One frame joins glass, display and keys of a mains-powered console into a unit. Datum: the glass's outer face; x across from the middle, y up the slope from the frame's lower edge.
- Glass: 217 by 150 by 2 mm, on 0.5 mm foam tape, centred at y = 77.5. A display, 184 by 104 by 5 mm, hangs behind it at y = 90. Together 385 g.
- Key bar: 104 by 10 mm with round ends, at y = 26. Stop button: 17.2 mm flange at x = 80, y = 26.
- Key board: face 14 mm down, 2.9 mm screws at (-66, 26), (0, 14), (62, 26), (92, 33).
- Housing: a recess 222.4 mm wide and 5 mm deep, sloping 31.5° and open at its lower end; its upper wall rises upright, with 1° of draft, from y = 152.34 at the floor; the frame is lowered in vertically. Screws from below at (±100, 64) and (±100, 134), seat 14 mm down.

The stop takes 5 N. 3,000 a year.

The glass has to lie flush and be protected at its edge, so it sits in a pocket 2.5 mm deep, glass plus tape, with a rim round it and 0.5 mm of play, or 0.2 mm at the upper end. Under it remain 2.5 mm of plate to carry the tape. The frame is 222 by 154.7 by 5 mm, moulded in PC-ABS V0 because it closes a housing with mains inside.

Its widest line lies 1 mm below the top. From there the upper end leans in by 2.45 mm over a depth of 4 mm, as 31.5° asks, so its slant suits a straight way down into the sloping recess; the mould parts at this line too.

At the widest line the recess's upper wall lies at y = 152.34 + 2.45 + 0.08 = 154.87. With 0.5 mm of play and a 2 mm rim above the glass, the frame would end at 155 and catch by 0.13 mm; so it ends at 154.7, which leaves 0.17 mm of air there and 0.09 mm at the recess's floor.

The slant also thins the upper rim toward the pocket's floor. With 0.5 mm of play above the glass, 0.7 mm would remain there, too little to guard it. So the pocket's upper wall lies at y = 152.7, 0.2 mm from the glass, and 154.7 - 0.92 - 152.7 = 1.08 mm remain along y, or 0.92 mm square to the slant.

The display's window is 186 by 106 mm, 1 mm clear all round. A slot and a round hole pass the keys and the button's flange. These openings and the pocket's wall would drag on the mould if they were straight, so each widens toward the glass by 1° a side, or 0.04 mm over its 2.5 mm; the sizes given hold at the narrow end. Eight bosses, 6 mm across, reach 14 mm below the glass's face: four seat the key board at switch height, and four take the housing's screws.

The part in CadQuery (millimetres):

```python
"""Bezel."""

import math
import cadquery as cq

DRAFT = 1  # degrees: of pocket and openings on each side, of bosses and their holes on both sides together


def tan(degrees):
    return math.tan(math.radians(degrees))


SLOPE = 31.5
BEZEL_W, BEZEL_L, BEZEL_R, BEZEL_H, BEZEL_EDGE, BEZEL_RIM = 222, 154.7, 12, 5, 1, 2  # where it is longest, the recess ends at 154.87
GLASS_T = 2
TAPE_T = 0.5
DISPLAY = (184, 104, 5)
DISPLAY_Y = 90
KEY_Y = 26
KEY_BAR = (104, 10)
BUTTON_X = 80
BUTTON_FLANGE = (17.2, 1.2)
BOSS_D = 6
BOSS_H = 9
PILOT = 2.3
BEZEL_BOSSES = [(x, y) for x in (-100, 100) for y in (64, 134)]
KEY_BOSSES = [(-66, KEY_Y), (0, KEY_Y - 12), (62, KEY_Y), (92, KEY_Y + 7)]


def rounded(width, length, radius):
    return cq.Sketch().rect(width, length).vertices().fillet(radius)


def taper(d, height, angle=DRAFT / 2):
    """Bosses or cored holes of diameter d at their low end; with a positive angle they widen along +z."""
    return (
        cq.Workplane("XY", origin=(0, 0, -BEZEL_H - BOSS_H))
        .pushPoints(BEZEL_BOSSES + KEY_BOSSES)
        .circle(d / 2)
        .extrude(height, taper=-angle)
    )


def pane(inset, z=0):
    outline = rounded(BEZEL_W - 2 * inset, BEZEL_L - 2 * inset, BEZEL_R - inset)
    return outline.moved(cq.Location((0, BEZEL_L / 2, z)))


def control_holes(play, button_d):
    plane = cq.Workplane("XY", origin=(0, 0, -BEZEL_H))
    key_bar = (
        plane.center(0, KEY_Y)
        .slot2D(KEY_BAR[0] + 2 * play, KEY_BAR[1] + 2 * play)
        .extrude(BEZEL_H, taper=-DRAFT)
    )
    button = (
        cq.Workplane("XY", origin=(BUTTON_X, KEY_Y, -BEZEL_H))
        .circle(button_d / 2 + play)
        .extrude(BEZEL_H, taper=-DRAFT)
    )
    return key_bar, button


def make_bezel():
    """The black frame that carries glass, display and key board; in the face's frame."""
    lean = (BEZEL_H - BEZEL_EDGE) * tan(SLOPE)
    back = rounded(BEZEL_W - 0.3, BEZEL_L - lean - 0.2, BEZEL_R).moved(
        cq.Location((0, (BEZEL_L - lean) / 2 + 0.1, -BEZEL_H))
    )
    body = cq.Workplane("XY").placeSketch(back, pane(0, -BEZEL_EDGE)).loft(ruled=True)
    edge = cq.Workplane("XY").placeSketch(pane(0, -BEZEL_EDGE), pane(0.6)).loft(ruled=True)
    pocket = (
        cq.Workplane("XY")
        .placeSketch(pane(BEZEL_RIM, -GLASS_T - TAPE_T))
        .extrude(GLASS_T + TAPE_T, taper=-DRAFT)
    )
    # the openings widen toward the glass
    display = (
        cq.Workplane("XY", origin=(0, DISPLAY_Y, -BEZEL_H))
        .placeSketch(rounded(DISPLAY[0] + 2, DISPLAY[1] + 2, 1))
        .extrude(BEZEL_H, taper=-DRAFT)
    )
    key_bar, button = control_holes(0.3, BUTTON_FLANGE[0])
    return (
        body.union(edge)
        .cut(pocket)
        .cut(display)
        .cut(key_bar)
        .cut(button)
        .union(taper(BOSS_D, BOSS_H + 0.5))
        .cut(taper(PILOT + 0.1, BOSS_H + 0.5, -DRAFT / 2))
    )


result = make_bezel()
```
